- Seals a screwed cover over a service opening in the side of a spin coater. Behind it is the space with the spindle's and arm's drives, where solvent vapour and drips of resist occur.
- The opening is 370 x 140 mm with R15 corners, in a flat polypropylene wall.
- The cover has a groove for the seal, 5 mm wide and 2.7 mm deep. Its middle line is a rectangle of 380 x 150 mm with R20 corners, centred on the opening.
- Eight M5 screws outside the groove pull the cover down until its face meets the wall. Their brass inserts sit in plastic, so the seal should need little force.
- The seal has to stay with the cover when that is taken off, and seal again afterwards.
- Room at 15 to 35 °C; 30 a year.

With a hard stop between cover and wall, the groove's depth sets the squeeze. Foam 4 mm thick is pressed to 2.7 mm, about a third, which takes up small unevenness in two plastic sheets.

The ring is 4 mm wide in a 5 mm groove, so the foam has 0.5 mm on each side to spread into.

I choose soft closed-cell EPDM foam. Closed cells don't soak up liquid, and EPDM bears the esters and ketones in resist. At about 25 kPa the ring presses with 25 kPa x 4,100 mm² = 103 N, or 13 N for each screw, which is light for inserts in plastic.

It is cut as one closed ring, so there is no butt joint to leak. A laser cuts it from sheet; for 30 a year a die wouldn't pay. The sheet is self-adhesive on one side, and that side holds the ring in the cover's groove. The cover is polypropylene like the wall, and common acrylic adhesives peel from that, so the sheet must be ordered with an adhesive for low-surface-energy plastics.

The model, in build123d:

```python
"""Drive gasket."""

from build123d import *

GASKET_T = 4
GASKET_W = 4
DRIVE_HATCH = (370, 140)
DRIVE_GASKET = (DRIVE_HATCH[0] + 10, DRIVE_HATCH[1] + 10, 20)


def band(line, wide, z0, z1, centre=(0, 0), mode=Mode.ADD):
    """Along a rounded rectangle, which is given by width, height and radius."""
    w, h, r = line
    with BuildSketch(Plane.XY.offset(z0)) as outline:
        with Locations(centre):
            RectangleRounded(w + wide, h + wide, r + wide / 2)
            RectangleRounded(w - wide, h - wide, r - wide / 2, mode=Mode.SUBTRACT)
    extrude(outline.sketch, z1 - z0, mode=mode)


line = DRIVE_GASKET

with BuildPart() as p:
    band(line, GASKET_W, 0, GASKET_T)

result = p.part
```
